This lid covers the winch end of an open-topped outdoor box; an aircraft lands in the bay beside it. Datum: the box's centre in plan, with the deck toward -y, mm.
- Box outline: x±277, y-462, corners cut 58. The bay begins at y-206.
- It rests on 2 mm spacers, set in a 3 mm foam gasket, over rims 22 wide, along the walls and across the box from y-250 to -272. M4 screws: (±98, -448), (±196, -448), (±238.1, -423.1), (±263, -290), (±80, -264).
- Guard posts, 22 across, M5 from below: (±222, -230).
- Radome, 150 across, centred on (0, -378): four M3 screws on a 132 circle at 45°. Under it, an antenna with M4 screws at (±25, -378), and a grommet for an 11 hole at (0, -328).
- Start button, 16 thread: (-204, -408). M5 earth stud: (-130, -420).
- Must come off for service. 100 a year, in rain.

This deck rests on rims, but its edge along the bay hangs free, 44 mm beyond the last of them, and has guard posts standing close to it. I therefore fold a lip down there, 28 mm deep and 500 mm long. It passes between the side rims with 5 mm to spare at each end, and makes the edge far stiffer than the flat 1.5 mm sheet.

The rest is one laser-cut blank of 5052 to the box's outline, with 3 mm corner radii. These alone wouldn't save the hands that lift it off: the lip's two lower corners would stay square, as would the two that its relief slots leave in the deck's edge, and every edge would be sharp. All four corners therefore get the same 3 mm radius, and all edges a 0.3 mm break ahead of the coating, except at the earth stud's hole: the stud clinches in the metal of its rim, and would sit loose without it. Holes for screws, posts, radome, antenna, grommet and button are cut in the same pass. Apart from the earth stud's seat, the deck has only clearance holes.

Powder coat goes on after folding, with the earth stud's seat masked.

The model, in CadQuery:

```python
"""Rear deck."""

import math
import cadquery as cq

SIDES = (-1, 1)
CLEAR = {3: 3.4, 4: 4.5, 5: 5.5, 6: 6.6, 8: 9}  # ISO 273 medium
LEAD_GROMMET_HOLE = 11
STUD_D = 5
T, BEND_R = 1.5, 1.5  # skin and its inner bend radius
HALF_W, HALF_L, CORNER = 277, 462, 58
EDGE_BREAK = 0.3  # chamfer on the open edges
WALL_TOP = 335
GASKET_GAP = 2
DECK_Z = WALL_TOP + GASKET_GAP
TOP = DECK_Z + T
BAY_Y, DECK_LIP, DECK_LIP_W, DECK_R = 206, 28, 500, 3
BULKHEAD_Y = 250
HANDLE_Y = 290
DOME_Y = 378
DOME_SCREW_R = 66
BUTTON_AT, BUTTON_HOLE = (204, 408), 16.2
POST_X = 222
POST_Y = 230
ANTENNA_HOLE_PITCH = 50


def both_sides(half):
    return half + [(-x, y) for x, y in half[::-1]]


RIM_INSET, DECK_SCREW_X, DECK_SCREW_PITCH = 14, 80, 98
CHAMFER_INSET = CORNER / 2 + RIM_INSET / math.sqrt(2)
END_DECK_SCREWS = [(k * DECK_SCREW_PITCH, RIM_INSET - HALF_L) for k in (-2, -1, 1, 2)] + [(s * (HALF_W - CHAMFER_INSET), CHAMFER_INSET - HALF_L) for s in SIDES]
SIDE_DECK_SCREWS = [(s * (HALF_W - RIM_INSET), -HANDLE_Y) for s in SIDES]
BULKHEAD_DECK_SCREWS = [(s * DECK_SCREW_X, -BULKHEAD_Y - RIM_INSET) for s in SIDES]
ONE_DECK_SCREWS = END_DECK_SCREWS + SIDE_DECK_SCREWS + BULKHEAD_DECK_SCREWS
DOME_GROMMET = (0, 50 - DOME_Y)
DECK_EARTH = (-130, -420)
DOME_SCREWS = [(sx * DOME_SCREW_R / math.sqrt(2), sy * DOME_SCREW_R / math.sqrt(2) - DOME_Y) for sx in SIDES for sy in SIDES]
POSTS = [(s * POST_X, -POST_Y) for s in SIDES]


def deck_edge(inner_y):
    return both_sides([(HALF_W - CORNER, -HALF_L), (HALF_W, CORNER - HALF_L), (HALF_W, -inner_y)])


def lip():
    """The bend and the flange below it."""
    out = BEND_R + T
    y, z = -BAY_Y - out, TOP - out  # centre of the bend
    c = math.sqrt(0.5)
    return (
        cq.Workplane("YZ")
        .moveTo(y, TOP)
        .threePointArc((y + out * c, z + out * c), (-BAY_Y, z))
        .lineTo(-BAY_Y, TOP - DECK_LIP)
        .lineTo(-BAY_Y - T, TOP - DECK_LIP)
        .lineTo(-BAY_Y - T, z)
        .threePointArc((y + BEND_R * c, z + BEND_R * c), (y, DECK_Z))
        .close()
        .extrude(DECK_LIP_W / 2, both=True)
    )


def deck():
    out = BEND_R + T
    plate = (
        cq.Workplane("XY", origin=(0, 0, DECK_Z))
        .polyline(deck_edge(BAY_Y))
        .close()
        .extrude(T)
        .edges("|Z")
        .fillet(DECK_R)
    )
    # room for the bend, and a relief slot at each end of it
    bend_room = (
        cq.Workplane("XY", origin=(0, -BAY_Y, DECK_Z - 1))
        .rect(DECK_LIP_W, 2 * out)
        .extrude(T + 2)
    )
    reliefs = (
        cq.Workplane("XY", origin=(0, -BAY_Y, DECK_Z - 1))
        .pushPoints([(s * (DECK_LIP_W + T) / 2, 0) for s in SIDES])
        .rect(T, 2 * out + T)
        .extrude(T + 2)
    )
    plate = plate.cut(bend_room).cut(reliefs).union(lip())
    # the lip's lower corners, and the deck's beside the relief slots
    plate = (
        plate.edges()
        .filter(
            lambda e: abs(e.Length() - T) < 0.01
            and e.Center().y > -BAY_Y - T
            and abs(e.Center().x) < DECK_LIP_W / 2 + 2 * T
        )
        .fillet(DECK_R)
    )
    return (
        plate.faces(">Z")
        .workplane(origin=(0, 0, TOP))
        .pushPoints(ONE_DECK_SCREWS)
        .hole(CLEAR[4])
        .pushPoints(POSTS)
        .hole(CLEAR[5])
    )


plate = (
    deck()
    .faces(">Z")
    .workplane(origin=(0, 0, TOP))
    .pushPoints(DOME_SCREWS)
    .hole(CLEAR[3])
    .pushPoints([(s * ANTENNA_HOLE_PITCH / 2, -DOME_Y) for s in SIDES])
    .hole(CLEAR[4])
    .pushPoints([DOME_GROMMET])
    .hole(LEAD_GROMMET_HOLE)  # antenna lead
    .pushPoints([(-BUTTON_AT[0], -BUTTON_AT[1])])
    .hole(BUTTON_HOLE)
)

skin = sorted(plate.faces().vals(), key=lambda f: f.Area())[-6:]  # both sides of deck, bend and lip
open_edges = [e for f in skin for e in f.Edges() if abs(e.Length() - DECK_LIP_W) > 0.01]  # the lines as long as the lip are the bend's, and smooth
plate = plate.newObject(open_edges).chamfer(EDGE_BREAK)

# for a flush stud, pressed in before the paint covers its head; after the chamfer, so that its rim stays whole
result = (
    plate.faces(">Z")
    .workplane(origin=(0, 0, TOP))
    .pushPoints([DECK_EARTH])
    .hole(STUD_D)
)
```
